The drone's tail unit, fin and tailplane together, is foam and must come off the fuselage now and then. Please design the piece, fixed into the tail's underside, that the screws pull on.

Heights are from the seat where tail meets fuselage; lengths are from the front screw. Two M4 screws come up from below on the centreline, 60 mm apart, through a 3 mm plywood plate whose top lies 8 mm under the seat. Above the plate, each runs in a 12.5 mm hole in the fuselage foam. Nobody can reach a nut once the tail is on. The tail is hollow here, with two lengthwise foam ribs 6 mm wide, centred 15 mm either side of the middle. You have 14 mm ahead of the front screw and 79 mm behind it.

The tailplane pulls with up to 20 N, up or down, about 76 mm behind the front screw. The fin adds 9 N sideways, 155 mm above the seat. 500 a year.

Tightening a screw through foam crushes it, so the clamping force should go from hard piece to hard piece. Two pegs reach down 8 mm from a flat plate and stand directly on the plywood. The screws then pull peg against plywood, and the foam isn't squeezed.

The pegs are 11.5 mm at the tip, which leaves 0.5 mm a side in the foam holes. Each has a hexagonal pocket, open at the top, for an M4 lock nut. It sits on a 2 mm floor and its flats keep it from turning, so no spanner is needed. They don't keep it down: the screw pushes it upward as it starts, and with the tail off and upside down it would drop into the hollow. So each nut is bonded in with a little epoxy round its hexagon, clear of the thread, before the plate goes into the tail. About 1.7 mm of wall remains at the corners.

The plate is 36 x 84 x 2 mm. At that width its edges lie on the two foam ribs, where it is glued. Two slots of 22 x 8 mm between the pegs lie over the hollow between the ribs, clear of the glued edges.

Plate, pegs and pockets come out of one straight-pull mould in PC-ABS, with a slight taper on the pegs and pockets.

The model, in build123d:

```python
"""Tail fitting. z = 0 is the tailplane's seat, and y = 0 lies midway between the screws, with the front one at y = -30; the pegs locate it in the fuselage."""

import math
from build123d import *

ADD = Mode.ADD
CUT = Mode.SUBTRACT
ON_BASE = (Align.CENTER, Align.CENTER, Align.MIN)
GLUE = 0.1
SHEET = 2
PLY = 3
NUT_M4 = (7, 3.2, 5)
BOOM_HOLE_D = 4.3
SEAT_Z = 86
TAIL_SCREWS = (672, 732)
TAIL_PLATE_Z = 75
TAIL_FITTING = (36, 84)
TAIL_PEG_D = 11.5


def span(middle, size):
    return middle - size / 2, middle + size / 2


def rod(at, way, d, length, mode=ADD, d_end=None):
    with Locations(Plane(at, z_dir=way)):
        if d_end is None:
            Cylinder(d / 2, length, align=ON_BASE, mode=mode)
        else:
            Cone(d / 2, d_end / 2, length, align=ON_BASE, mode=mode)


def taper(length):
    return 2 * length * math.tan(math.radians(1))


def nut_pocket(floor, flats, depth):
    ends = []
    for z in (0, depth):
        with BuildSketch(floor.offset(z)) as end:
            RegularPolygon((flats + GLUE + taper(z)) / 2, 6, major_radius=False)
        ends.append(end.sketch)
    loft(ends, mode=CUT)


drop = SEAT_Z - TAIL_PLATE_Z - PLY
with BuildPart() as fitting:
    with BuildSketch():
        RectangleRounded(*TAIL_FITTING, 6)
        with GridLocations(1, 20, 1, 2):
            SlotOverall(22, 8, mode=CUT)
    extrude(amount=SHEET)
    for y in span(0, TAIL_SCREWS[1] - TAIL_SCREWS[0]):
        rod((0, y, 0), (0, 0, -1), TAIL_PEG_D + taper(drop), drop, ADD, TAIL_PEG_D)
        rod((0, y, -drop), (0, 0, 1), BOOM_HOLE_D, SHEET, CUT)
        nut_pocket(Plane((0, y, SHEET - drop)), NUT_M4[0], drop)

result = fitting.part
```
